This is the bottom plate of a welded vacuum chamber, 60 a year. Datum: the middle of its rear upper edge, x right, y to the rear, z up.

Two side walls of 6061, 15 mm thick, stand on it with their outer faces at x ±148. The front plate, also 6061, closes it at y -163. At y 0 it meets a flat rear wall that carries a 3 mm seal cord, centred at z -4.5; the plate's edge must press that cord. Screws come through the rear wall at x -102, 0 and 102, z -10.5, for M4. Inside, two drawer runners are screwed down with M4 at x ±90.5, y -40 and -120.

Outside pressure is 0.095 MPa over the whole plate. The machine's base lies 25 mm below the upper face. Nothing may leak.

The plate has to carry 0.095 MPa, weld to 6061 walls and give the rear seal a true edge. So it is 6061 plate, laser-cut to 296 x 165 mm, with the rear edge faced back by 2 mm to the drawn 163 after welding, since the heat pulls it out of flat.

Thickness follows from load and seal. The clear span between the side walls is 266 mm. As a strip, 15 mm gives 0.75 x 0.095 x 266² / 15² = 22 MPa, low enough for metal softened by welding. The same 15 mm leaves room in the rear edge for the cord and, below it, the three M4 threads, which therefore lie outside the vacuum. They are 11.5 mm deep, and tapped after the edge is faced.

The four runner threads lie inside the vacuum, so they are blind: 10.5 mm of thread, and about 2 mm of metal under the drill's point. They are tapped before welding, while the plate is still easy to reach, and set out 43 and 123 mm from the front edge, since the rear one still has 2 mm to lose.

CAD program (build123d, mm):

```python
"""Chamber floor. Origin: the middle of the rear upper edge."""

import math
from build123d import *

FRONT = (0, -1, 0)
DOWN = (0, 0, -1)
UP = (0, 0, 1)
SIDES = (-1, 1)
CUT = Mode.SUBTRACT
PITCH = {3: 0.5, 4: 0.7, 5: 0.8, 6: 1, 8: 1.25}
PLATE = 15
CHAMBER_W, CHAMBER_H, CHAMBER_D = 296, 288, 178
WALL_D = CHAMBER_D - PLATE
RIM_Z = CHAMBER_H / 2 - 4.5
RIM_TOP_X = (-102, 0, 102)
FIXTURE_FOOT = (168, 150, 8)
RUNNER_Y = -80
RUNNER_LAP = 8
RUNNER_SCREWS = (14.5, 40)
RUNNER_X = FIXTURE_FOOT[0] / 2 - RUNNER_LAP


def facing(at, way):
    """The place whose z points along way."""
    return Plane(at, z_dir=way).location


def on_z(points, z, about=(0, 0, 0)):
    return [(about[0] + x, about[1] + y, z) for x, y in points]


def both(size):
    return (-size / 2, size / 2)


def block(x, y, z, mode=Mode.ADD):
    """A box between the limits x, y and z."""
    with Locations(tuple(sum(limits) / 2 for limits in (x, y, z))):
        Box(*(abs(b - a) for a, b in (x, y, z)), mode=mode)


def turned(profile, places=((0, 0, 0),), way=UP, mode=Mode.ADD):
    """Revolves a closed profile of (diameter, height) at each place."""
    with BuildPart() as body:
        with BuildSketch(Plane.XZ):
            Polygon(*[(d / 2, z) for d, z in profile], align=None)
        revolve(axis=Axis.Z)
    with Locations(*[facing(at, way) for at in places]):
        add(body.part, mode=mode)


def point_of(d):
    """The length of a 118 degree drill's point."""
    return d / 2 / math.tan(math.radians(59))


def blind_thread(d, depth, pitch=None):
    """The profile of a tapped hole from its mouth to the point of its tap drill."""
    pitch = pitch or PITCH[d]
    core, bottom = d - pitch, depth + 1.5 * pitch + 0.5
    return [(d, 0), (d, depth), (core, depth), (core, bottom), (0, bottom + point_of(core))]


def tapped(places, way, d, depth):
    turned([(0, 0), *blind_thread(d, depth)], places, way, CUT)


RUNNER_HOLES = [(i * (RUNNER_X + RUNNER_SCREWS[0]), RUNNER_Y + k * RUNNER_SCREWS[1]) for i in SIDES for k in SIDES]

with BuildPart() as part:
    block(both(CHAMBER_W), (-WALL_D, 0), (-PLATE, 0))
    tapped([(x, 0, CHAMBER_H / 2 - RIM_Z - PLATE) for x in RIM_TOP_X], FRONT, 4, 11.5)
    tapped(on_z(RUNNER_HOLES, 0), DOWN, 4, 10.5)

result = part.part
```
